A hand knob sets how hard two film wheels are pressed together. Its stud passes through the machine's side plate and pushes a coil spring against the wheel's arm. Wanted is the piece between stud and spring.

Distances are inward from the side plate's inner face.

- Stud: M10, steel, screwed through the stainless side plate; its tip is at 43 mm in the middle setting.
- Spring: 16 mm outside, 11.6 mm inside, 46 mm free, 11 N/mm. Its far end sits in the arm at 87 mm.
- Middle setting: 110 N. The knob moves the piece 3 mm either way, and the piece itself must end the outward travel against the side plate.
- It turns with the knob while the spring stands still, under up to 178 N (11 N/mm × 16.2 mm, with the wheels held open), and must not unscrew from the stud.
- Room: 25 mm radius round the axis.
- 600 a year.

A force of 110 N compresses the spring 10 mm, to 36 mm, so its seat must lie 51 mm from the side plate. The cup reaches back from there to 3 mm before the plate, which makes its body 48 mm long. The knob's outward travel then ends when the cup's back meets the plate, and no separate stop is needed.

The cup rubs on the spring's end at each adjustment and on stainless steel at the stop. Brass slides on both without seizing, doesn't rust, and turns and taps easily.

The body is 20 mm across, so the 16 mm spring bears fully on its face. A pilot, 11 mm across and 6 mm long, enters the coil with 0.3 mm all round and keeps it central.

The M10 thread is tapped from behind and ends 1 mm beyond the stud's tip; the first 20 mm of the bore is opened to 10.5 mm. An M4 set screw, 16 mm behind the seat, bears on the stud and locks the cup to it whichever way the knob is turned.

The model, in FreeCAD:

```python
"""Spring cup. Locked on the knob's stud; z = 0 is the spring's seat, and its back ends the knob's way out."""

import math
import FreeCAD as App
import Part
from FreeCAD import Vector

BEAM_HALF = 155
COARSE = {3: 0.5, 4: 0.7, 5: 0.8, 6: 1, 8: 1.25, 10: 1.5, 12: 1.75, 16: 2, 20: 2.5}  # ISO 261
TAP_DRILL = {3: 2.5, 4: 3.3, 5: 4.2, 6: 5, 8: 6.8, 10: 8.5, 12: 10.2, 16: 14, 20: 17.5}  # ISO 2306
RIGHT = Vector(1, 0, 0)
REAR = Vector(0, 1, 0)
UP = Vector(0, 0, 1)
ALONG = {"X": RIGHT, "Y": REAR, "Z": UP}
CENTRE = (0, 0)


def point(axis, at, place):
    u, v = place
    return {"X": Vector(at, u, v), "Y": Vector(u, at, v), "Z": Vector(u, v, at)}[axis]


def drill(shape, axis, start, end, diameter, place=CENTRE):
    hole = Part.makeCylinder(diameter / 2, abs(end - start), point(axis, min(start, end), place), ALONG[axis])
    return shape.cut(hole)


def tap(shape, axis, start, end, diameter, place=CENTRE):
    """A blind thread from the face at start, its core drilled three pitches deeper."""
    shape = drill(shape, axis, start, end, diameter, place)
    return drill(shape, axis, start, end + math.copysign(3 * COARSE[diameter], end - start), TAP_DRILL[diameter], place)


def turned(profile):
    """Revolves corners (radius, z) about z."""
    points = [Vector(radius, 0, z) for radius, z in profile]
    face = Part.Face(Part.makePolygon(points + points[:1]))
    return face.revolve(Vector(0, 0, 0), UP, 360)


def stepped(start, *steps, edge=0.5):
    """A turned piece along z from start, in steps (diameter, to z), with both ends chamfered."""
    corners, z = [], start
    for diameter, end in steps:
        corners, z = corners + [(diameter / 2, z), (diameter / 2, end)], end
    first, last = corners[0][0], corners[-1][0]
    return turned([(0, start), (first - edge, start), (first, start + edge), *corners[1:-1], (last, z - edge), (last - edge, z), (0, z)])


BED_SIDE = 10
BED_INSIDE = BEAM_HALF - BED_SIDE
NIP_CUP_Y = -94
NIP_KNOB_Y = -172
NIP_TRAVEL = 3
NIP_STUD = 70
CUP_SCREW = -16

back = NIP_TRAVEL - BED_INSIDE - NIP_CUP_Y
cup = stepped(back, (20, 0), (11, 6))
cup = tap(cup, "Z", back, NIP_KNOB_Y + NIP_STUD - NIP_CUP_Y + 1, 10)
cup = drill(cup, "Z", back, back + 20, 10.5)
cup = drill(cup, "X", 0, 10, 4, (0, CUP_SCREW))

result = cup.removeSplitter()
Part.show(result)
```
